Forty times a year a plain bearing is needed for a plywood shoulder that rocks 34° each way on a fixed steel sleeve, 11.9 mm in diameter, in an outdoor percussion robot. It is pressed into a 16 mm hole from the shoulder's outer face; a second one enters from the other side, and the shoulder is 30 mm thick. A steel washer, 24 mm across, stands 2 mm from that face and takes any side load. Each bush carries about 25 N at up to 45° a second, without regular oiling, and the wood may swell by a few tenths.

Slow rocking under 25 N without oil suits acetal, which also shrugs off damp. On a 12 mm length the pressure is 25 / (12 × 11.9), below 0.2 MPa.

The flange fills 1.5 of the 2 mm beside the shoulder and leaves 0.5 mm for the wood to swell. Its 24 mm diameter matches the washer that it rubs on. The 12 mm shank stops 3 mm short of the shoulder's middle, so two bushes never meet.

The shank is knurled to 16.08 mm to bite in the 16 mm hole. The bore is 12.1 mm, 0.2 over the sleeve, to allow for closing when pressed in. Lead-ins of 0.5 mm help the shank into the wood and the sleeve into the bore.

The part in FreeCAD (millimetres):

```python
"""Pivot bush."""

import FreeCAD as App
import Part
from FreeCAD import Vector

LEAD_IN = 0.5
THRUST_D = 24
BUSH_BORE = 12.1
BUSH_D = 16.08
BUSH_L = 12
BUSH_FLANGE_D, BUSH_FLANGE = THRUST_D, 1.5  # leaves 0.5 mm on each side of the shoulder for the wood to swell


def rims(part, at, diameters):
    """The circular edges of these diameters that lie in the plane at that place along the axis."""
    return [e for e in part.Edges if isinstance(e.Curve, Part.Circle) and any(abs(2 * e.Curve.Radius - d) < 1e-3 for d in diameters) and abs(e.Curve.Center.z - at) < 1e-3]


bore = BUSH_BORE
d = BUSH_D
length = BUSH_L
flange_d = BUSH_FLANGE_D
flange = BUSH_FLANGE
edge = LEAD_IN

bush = Part.makeCylinder(flange_d / 2, flange)
bush = bush.fuse(Part.makeCylinder(d / 2, length, Vector(0, 0, -length))).removeSplitter()
bush = bush.cut(Part.makeCylinder(bore / 2, length + flange + 2, Vector(0, 0, -length - 1)))
bush = bush.makeChamfer(edge, rims(bush, -length, [d]) + rims(bush, flange, [bore]))

result = bush
Part.show(result)
```
